At each end of a towed roller's fixed axle, this part links the axle to the frame. Distances are from the roller's middle. The axle is 20 mm in diameter and ends at 532.5 mm, with an M14 thread in its end for a bolt and a 28 mm washer, tightened to 60 Nm (about 21 kN). The drum's bush has a 34 mm flange whose outer face is at 457.5 mm; it needs 1 mm of float, then a flat face to run against. A steel lug, 25 mm wide and 10 mm thick, meets the part from the front, centred at 522.5 mm, and pulls with 625 N in a jerk. A single bolt holds the lug to the frame, so this part must keep it square. Make 4,000 a year.

A deep socket over the axle does the linking and the squaring together. I turn it from 34 mm S235 bar, which matches the bush's flange and welds readily to the lug.

It is 80 mm long, from 458.5 to 538.5 mm, so its open end sets the 1 mm of float and 3.5 mm remains beyond the lug for the weld. The bore is 20.5 mm and 74 mm deep. Half a millimetre of play lets it slide on after welding, yet over that depth it allows only 0.4° of tilt.

The 6 mm floor has a 15 mm hole for the bolt and is clamped against the axle's end face. The contact ring is 137 mm², so 21 kN gives about 153 MPa, below the steel's 235. A 0.5 mm chamfer at the mouth helps it on to the axle.

CAD program (FreeCAD, mm):

```python
"""Sleeve. Open at z = 0."""

import FreeCAD as App
import Part
from FreeCAD import Vector

CHAMFER = 0.5  # on the open end only, inside and outside
SLEEVE_D, SLEEVE_L = 34, 80
SLEEVE_BORE, SLEEVE_FLOOR = 20.5, 6  # the axle bolt clamps this floor to the axle's end
M14_HOLE = 15

sleeve = Part.makeCylinder(SLEEVE_D / 2, SLEEVE_L)
sleeve = sleeve.cut(Part.makeCylinder(SLEEVE_BORE / 2, SLEEVE_L - SLEEVE_FLOOR))
sleeve = sleeve.cut(Part.makeCylinder(M14_HOLE / 2, SLEEVE_L))

open_end = min(sleeve.Faces, key=lambda face: face.CenterOfMass.z)
sleeve = sleeve.makeChamfer(CHAMFER, open_end.Edges)

result = sleeve
Part.show(result)
```
